- Joins one carbon landing leg to its bracket on a drone, and lets a compass lead out of the leg.
- Datum: the mouth of the bracket's socket, along the leg.
- Bracket: bore 10 mm, 35 mm deep, with an M3 cross bolt 28 mm inside the mouth. The leg must come off with that bolt.
- Leg: tube 11 mm outside, 9 mm inside, leaning 40 degrees from vertical.
- Lead: 1.6 mm thick. It comes up inside the tube and must leave within 16 mm of the mouth, on the side facing the hub, square to the cross bolt. A soft sleeve, 3 x 4 mm, protects it.
- Load: 60 N upward at the foot, 266 mm out horizontally from the mouth.
- Wet grass and dust; 120 a year.

Bending decides the material. Where the tube meets the collar the lever is about 256 mm, so 60 N gives 15.4 N m. The plug there is 8.8 mm across with a 5 mm bore, a section modulus of 60 mm³, and sees about 255 MPa. That calls for 7075-T6, which yields near 500 MPa. Left bare, it would corrode in wet grass where the carbon tube's end touches the collar. So it is anodised, about 10 µm thick, before the tube is glued on. The model gives the sizes as turned; the spigot grows from 9.94 to about 9.95 mm and still slides.

It is turned from bar:

- a 9.94 mm spigot, 33 mm long, that slides into the socket and is cross-drilled 3.4 mm for the bolt;
- a 15 mm collar, 16 mm long, that stops at the bracket's mouth;
- a plug 30 mm long, with 0.1 mm of glue around it in the tube.

The 5 mm bore is open to the tube and ends inside the collar, so the spigot stays solid but for its bolt hole. The lead turns out through a 4.1 mm radial hole, 7 mm from the mouth. A small spot face lets the drill start on a flat.

The model, in build123d:

```python
"""Wired ferrule. The compass's lead leaves the leg through its collar, in a silicone sleeve. Sizes are as turned, before anodising 0.01 mm thick."""

from build123d import *

LOW = (Align.CENTER, Align.CENTER, Align.MIN)
HIGH = (Align.CENTER, Align.CENTER, Align.MAX)
CLEAR = {2: 2.4, 2.5: 2.9, 3: 3.4, 4: 4.5}  # ISO 273 medium
BOND = 0.1  # glue line a side
LEG_D = 11
LEG_WALL = 1  # carbon
LEG_SOCKET = 10
LEG_SOCKET_DEPTH = 35
LEG_BOLT = 28
FERRULE_D, FERRULE_LENGTH, FERRULE_PLUG = 15, 16, 30
FERRULE_BORE, FERRULE_FLOOR = 5, 4  # the lead's way through plug and collar, which it also lightens; the height of its floor
FERRULE_WAY = 4.1
FERRULE_WAY_Z = 7
FERRULE_SPOT = (6, 0.7)
ALONG_X = Plane.YZ.location


def turned(outside, inside=None):
    """The half section of a round piece, from (radius, z) points that rise along its outside and along its bore."""
    inside = inside or [(0, outside[0][1]), (0, outside[-1][1])]
    return Face(Wire.make_polygon([(r, 0, z) for r, z in outside + inside[::-1]]))


def bored(d, depth):
    """A flat-bottomed hole down from the present places."""
    Cylinder(d / 2, depth, align=HIGH, mode=Mode.SUBTRACT)


SPIGOT_R, SPIGOT, LEG_PLUG_R = LEG_SOCKET / 2 - 0.03, LEG_SOCKET_DEPTH - 2, LEG_D / 2 - LEG_WALL - BOND
FERRULE_OUTSIDE = [(SPIGOT_R - 0.6, -SPIGOT), (SPIGOT_R, 0.6 - SPIGOT), (SPIGOT_R, 0), (FERRULE_D / 2 - 0.5, 0), (FERRULE_D / 2, 0.5), (FERRULE_D / 2, FERRULE_LENGTH - 1), (FERRULE_D / 2 - 1, FERRULE_LENGTH),
                   (LEG_PLUG_R, FERRULE_LENGTH), (LEG_PLUG_R, FERRULE_LENGTH + FERRULE_PLUG - 0.6), (LEG_PLUG_R - 0.6, FERRULE_LENGTH + FERRULE_PLUG)]


def make_leg_ferrule():
    with BuildPart() as ferrule:
        revolve(turned(FERRULE_OUTSIDE), Axis.Z)
        with Locations((0, 0, FERRULE_FLOOR)):
            Cylinder(FERRULE_BORE / 2, FERRULE_LENGTH + FERRULE_PLUG, align=LOW, mode=Mode.SUBTRACT)
            Cone(0, FERRULE_BORE / 2, 0.3 * FERRULE_BORE, align=HIGH, mode=Mode.SUBTRACT)
        with Locations(Pos(0, 0, -LEG_BOLT) * Rot(90, 0, 0)):
            Cylinder(CLEAR[3] / 2, FERRULE_D, mode=Mode.SUBTRACT)
    return ferrule.part


FERRULE_OUTLET = Pos(FERRULE_D / 2, 0, FERRULE_WAY_Z) * ALONG_X

with BuildPart() as ferrule:
    add(make_leg_ferrule())
    with Locations(FERRULE_OUTLET):
        bored(*FERRULE_SPOT)
        bored(FERRULE_WAY, FERRULE_D / 2)

result = ferrule.part
```
